Close the back of a counter-top dispenser, flush with its covers; 300 a year. Origin: counter, mid-width, outer face; x sideways, z up.

- Covers, inside: half-width 105 mm from z 190 to 353, widening to 120 mm at z 8. Above 353 a full arch rises to 511 mm.
- Base plate, under the panel: its top lies at z 8, and it reaches 1 mm behind the outer face.
- Cover screws: M5 from both sides, 21 mm inside the outer face at z 329 and 12 mm at z 88. The covers' inner faces there are 105 and 106 mm from the middle. They need threads.
- Frame: M4 threads at x ±88, z 40 and 240, in a face 1.5 mm inside the outer one.
- Electrics: a socket with M12 bush at (-45, 170); snap-in switches for 19.2 x 13 mm openings at (45, 170) and (45, 135).
- Air: a duct of 59.4 mm bore blows out at z 473. Its fresh air enters low down.
- Hands touch the edges.

A flat sheet with many openings suits laser cutting. The panel is aluminium 5052 in 1.5 mm, which fills the space between frame and outer face and bends without cracking.

Its outline follows the covers with about 0.5 mm of clearance. Four tabs, 20 mm wide, are bent forward to meet the covers' side screws; each has a 6.4 mm hole for a pressed-in M5 nut. Reliefs beside the bends keep the sheet from tearing there.

The outlet is nine slots, 4 mm wide, whose lengths follow the duct's circle. They open about 1,700 mm², or 62% of the duct's bore. The inlet, fifteen slots round z 75, opens about 3,800 mm², so it does not choke the fan. It lies almost 400 mm below the outlet, which keeps warm air from being drawn in again.

After bending, the outer edges of outline and vents get a 0.3 mm chamfer for the hands that meet them.

The part in build123d (millimetres):

```python
"""Rear panel. Its outer face lies at y = 230, not at 0, and looks toward +y; x and z are the brief's."""

import math
from bisect import bisect
from itertools import accumulate
from build123d import *

WALL = 3
HEAD_HALF = 108
HEAD_TOP = 514
OVAL_N = 2.1
REAR_Y = 230
CROWN_Z = 353
FLARE, FLARE_Z = 15, 190  # the column widens toward the base
PAD_H = 3
BASE_T = 5
BASE_TOP = PAD_H + BASE_T
SIDE_SCREWS = [(HEAD_HALF, -53, 256), (HEAD_HALF, 209, 329), (109, 218, 88)]  # the last one lies in a dimple
SHEET = 1.5
CLEAR = {3: 3.4, 4: 4.5, 5: 5.5, 6: 6.6}  # holes for screws
CLINCH = {3: (4.2, 6.3, 1.5), 4: (5.4, 7.9, 2), 5: (6.4, 8.7, 2), 6: (8.7, 11, 4)}  # self-clinching nuts: hole, body, height
INSIDE = HEAD_HALF - WALL
PANEL_SCREWS = [(x, z) for x in (88, -88) for z in (40, 240)]
SOCKET_AT, ROCKER_AT, JOG_AT = (-45, 170), (45, 170), (45, 135)
VENT_W, INLET_Z, INLET_L, INLET_PITCH, EXHAUST_PITCH = 4, 75, 60, 8, 6
FEED_Z = 360
SADDLE_TOP = 79
MODULE_T = 4
SINK_W = 60
SINK_Z = FEED_Z + SADDLE_TOP + MODULE_T
FAN_Z = SINK_Z + SINK_W / 2
DUCT_D = 63
UP = (0, 0, 1)
AFT = (0, 1, 0)
FORE = (0, -1, 0)
RIGHT = (1, 0, 0)


def at(x, y, z, way=UP, turn=0):
    """A place whose z points that way."""
    return Location(Plane((x, y, z), x_dir=AFT if way[0] else RIGHT, z_dir=way)) * Rotation(0, 0, turn)


def across(y, z=0):
    """The plane across the machine at y, seen from the front, with its origin at height z."""
    return Plane((0, y, z), x_dir=RIGHT, z_dir=FORE)


def spaced(points, count):
    """count + 1 points at even steps along a polyline."""
    run = [0, *accumulate(math.dist(a, b) for a, b in zip(points, points[1:]))]
    spots = [(min(bisect(run, s := run[-1] * k / count), len(run) - 1), s) for k in range(count + 1)]
    return [tuple(a + (b - a) * (s - run[i - 1]) / (run[i] - run[i - 1]) for a, b in zip(points[i - 1], points[i])) for i, s in spots]


def shape(*corners):
    """A flat polygon; a third number rounds its corner."""
    face = Face(Wire.make_polygon([c[:2] for c in corners]))
    for x, y, radius in (c for c in corners if len(c) > 2):
        face = face.fillet_2d(radius, [face.vertices().sort_by_distance((x, y, 0))[0]])
    return face if face.normal_at().Z > 0 else -face


def mirrored(*half):
    """The corners of a right half, followed by those of the left."""
    return [*half, *[(-c[0], *c[1:]) for c in half[::-1]]]


def bent(*line, t=SHEET):
    """The section of a sheet bent at right angles: one face follows the line, and the metal lies to its left."""
    ways = [(Vector(b) - Vector(a)).normalized() for a, b in zip(line, line[1:])]
    lefts = [Vector(-w.Y, w.X) * t for w in ways]
    far = [Vector(line[0]) + lefts[0], *[Vector(p) + a + b for p, a, b in zip(line[1:], lefts, lefts[1:])], Vector(line[-1]) + lefts[-1]]
    radii = [(), *[(2 * t, t) if a.cross(b).Z > 0 else (t, 2 * t) for a, b in zip(ways, ways[1:])], ()]
    return shape(*[(*p, *r[:1]) for p, r in zip(line, radii)], *[(p.X, p.Y, *r[1:]) for p, r in zip(far, radii)][::-1])


def arch(half, rise, count=16):
    """Points of half the oval, from (half, 0) over (0, rise) to (-half, 0)."""
    fine = [(half * math.copysign(abs(math.cos(t)) ** (2 / OVAL_N), math.cos(t)), rise * math.sin(t) ** (2 / OVAL_N)) for t in (k * math.pi / 400 for k in range(1, 400))]
    return spaced([(half, 0), *fine, (-half, 0)], count)


def arcs(points):
    """Arcs through the points of a curve, three at a time."""
    for k in range(0, len(points) - 2, 2):
        ThreePointArc(*points[k : k + 3])


def flare(z):
    """How much wider than the head the column is on each side at that height."""
    return FLARE * (max(FLARE_Z - z, 0) / (FLARE_Z - BASE_TOP)) ** 2.5


VENTS = [*[(k * INLET_PITCH, INLET_Z, INLET_L) for k in range(-7, 8)],  # place and length between centres: fresh air enters below,
         *[(k * EXHAUST_PITCH, FAN_Z, 2 * round(math.sqrt((DUCT_D / 2 - VENT_W) ** 2 - (k * EXHAUST_PITCH) ** 2))) for k in range(-4, 5)]]  # and the duct blows out above


def panel_outline():
    half = INSIDE - 0.5
    crown = [(x, CROWN_Z + z) for x, z in arch(half, HEAD_TOP - CROWN_Z - WALL - 0.5)]
    foot = [(half + flare(z) - 0.1, z) for z in (120, 60, BASE_TOP + 0.5)]
    with BuildSketch() as outline:
        with BuildLine():
            arcs(crown)
            for side in (1, -1):
                Line((side * half, CROWN_Z), (side * half, FLARE_Z))
                Spline((side * half, FLARE_Z), *[(side * x, z) for x, z in foot])
            Line(*mirrored(foot[-1]))
        make_face()
    return outline.sketch


# closes the back; its four tabs take the covers' side screws. On the outer face, outline and vents are chamfered by 0.3 after bending, which is not drawn here
with BuildPart() as panel:
    with BuildSketch(across(REAR_Y)):
        add(panel_outline())
        for x, z, length in VENTS:
            with Locations((x, z)):
                SlotCenterToCenter(length, VENT_W, rotation=90, mode=Mode.SUBTRACT)
        with Locations(*PANEL_SCREWS):
            Circle(CLEAR[4] / 2, mode=Mode.SUBTRACT)
        with Locations(SOCKET_AT):
            Circle(6.1, mode=Mode.SUBTRACT)
        with Locations(ROCKER_AT, JOG_AT):
            Rectangle(19.2, 13, mode=Mode.SUBTRACT)
        with Locations(*[(side * (x - WALL + 5), z) for side in (1, -1) for x, y, z in SIDE_SCREWS[1:]]):
            RectangleRounded(20, 24, 0.9, mode=Mode.SUBTRACT)  # reliefs beside the tabs
    extrude(amount=SHEET)
    for x, y, z in SIDE_SCREWS[1:]:
        with BuildSketch(Plane.XY.offset(z - 10)):
            for side in (1, -1):
                add(bent(*[(side * (x - WALL), y - 9), (side * (x - WALL), REAR_Y), (side * (x - WALL - 8), REAR_Y)][::side]))
        extrude(amount=20)
        with Locations(at(0, y, z, RIGHT)):
            Cylinder(CLINCH[5][0] / 2, 2 * x, mode=Mode.SUBTRACT)

result = panel.part
```
